A 35 kg trolley that carries separator sheets runs on a rail at each side, and this part joins its body to one rail and to the drive belt. Measured outward from where the body's two 8 mm cheeks end, 300 mm apart, the rail's two carriages are centred at 60, also 300 apart, with M5 screws on 32 x 36; two belt clamps end to end at 135 each need M6 screws on 42 x 32, and a cable-chain arm at 190 has two M6 screws 300 apart. A valve block with two M4 screws 122 apart sits at 60; the belt pulls with up to 500 N, rubber buffers 25 mm across stop the part's ends at the rail's line, and 60 are needed a year.

Everything here bolts to one level, so a flat plate is enough. It is 400 long, which covers both carriages and gives the buffers a square end to meet, and, lugs apart, 215 wide, which reaches 25 mm past the cable arm's screws.

I choose aluminium 6061-T6, because this mass is started and stopped on every trip. The plate weighs 2.4 kg, where steel would weigh 7.1. Half the trolley's weight at 60 mm is 10 N m. It comes in where the two cheeks meet the plate, and 5 N m on each one's 8 x 10 mm end would be 39 MPa even without the lugs. The 10 mm thickness comes from the M6 threads, since aluminium wants well over a diameter of engagement.

The carriage screws pass through 5.5 mm holes. Belt clamps, cable arm and valve block screw into tapped holes. The plate is laser-cut, the threads are drilled after, and both sides get every hole so that one piece serves for either. The cheeks are welded to its inner edge and to two lugs on it.

The plate has 20 holes, right through, placed from the inner edge and then to both sides of the middle of its length: eight of 5.5 mm at 44 and 76, 132 and 168 from the middle; eight M6 at 114 and 156, 16 and 48 from the middle; two M6 at 190, 150 from the middle; and two M4 at 60, 61 from the middle.

With a straight inner edge the welded joint would be too weak. Each cheek reaches 200 mm out from the body and is held at both ends, so half the belt's 500 N would bend it sideways with 25 N m at the plate. On 8 x 10 mm that is 234 MPa, and 6061 yields at about 110 beside a weld. So two lugs 50 x 50, cut in one with the plate, reach in from the edge along the cheeks' inner sides and are welded to them. Each joint is then 58 mm wide. The lugs leave 150 mm of cheek free to bend, so the 250 N act 125 mm from the edge, and their 31 N m give under 6 MPa.

The part in build123d (millimetres):

```python
"""Trolley pad.

The origin is the middle of the underside, lugs apart. The inner edge, where the cheeks end, is at y = -107.5, and outward is +y.
"""

from collections import defaultdict, namedtuple
from build123d import *

STANDING = (Align.CENTER, Align.CENTER, Align.MIN)
SIDES = (-1, 1)
Plate = namedtuple("Plate", "w h t")
ScrewHole = namedtuple("ScrewHole", "at along d depth tapped sunk")
CORNER = 2  # radius of laser-cut corners
TROLLEY_PAD = Plate(w=400, h=215, t=10)
CHEEK_GAP = 300  # between the cheeks' inner sides
LUG = 50  # two square lugs reach in from the inner edge, and are welded to the cheeks' inner sides


def screw_holes(piece):
    """The clearance and tapped holes of the screw patterns that pass through this piece."""
    for along, d, depth, sunk in sorted({(hole.along, hole.d, hole.depth, hole.sunk) for hole in HOLES[piece]}):
        mouths = sorted(hole.at for hole in HOLES[piece] if (hole.along, hole.d, hole.depth, hole.sunk) == (along, d, depth, sunk))
        with Locations(*[Plane(mouth, z_dir=along).location for mouth in mouths]):
            Cylinder(d / 2, depth, align=STANDING, mode=Mode.SUBTRACT)
            if sunk:
                Cone(sunk / 2, 0, sunk / 2, align=STANDING, mode=Mode.SUBTRACT)


def right_through(d, tapped, rows, offsets):
    """Holes at these distances from the inner edge, and to both sides of the middle of the length."""
    return {ScrewHole((side * x, row - TROLLEY_PAD.h / 2, 0), (0, 0, 1), d, TROLLEY_PAD.t, tapped, 0)
            for row in rows for x in offsets for side in SIDES}


HOLES = defaultdict(set)
HOLES["Trolley pad"] = {
    *right_through(5.5, False, (44, 76), (132, 168)),  # the carriages' M5 screws
    *right_through(6, True, (114, 156), (16, 48)),  # belt clamps
    *right_through(6, True, (190,), (150,)),  # cable arm
    *right_through(4, True, (60,), (61,)),  # valve block
}

with BuildPart() as piece:
    with BuildSketch():
        RectangleRounded(TROLLEY_PAD.w, TROLLEY_PAD.h, CORNER)
        with Locations(*[(side * (CHEEK_GAP - LUG) / 2, -TROLLEY_PAD.h / 2) for side in SIDES]):
            RectangleRounded(LUG, 2 * LUG, CORNER)  # half of it lies in the plate, half is the lug
    extrude(amount=TROLLEY_PAD.t)
    screw_holes("Trolley pad")

result = piece.part
```
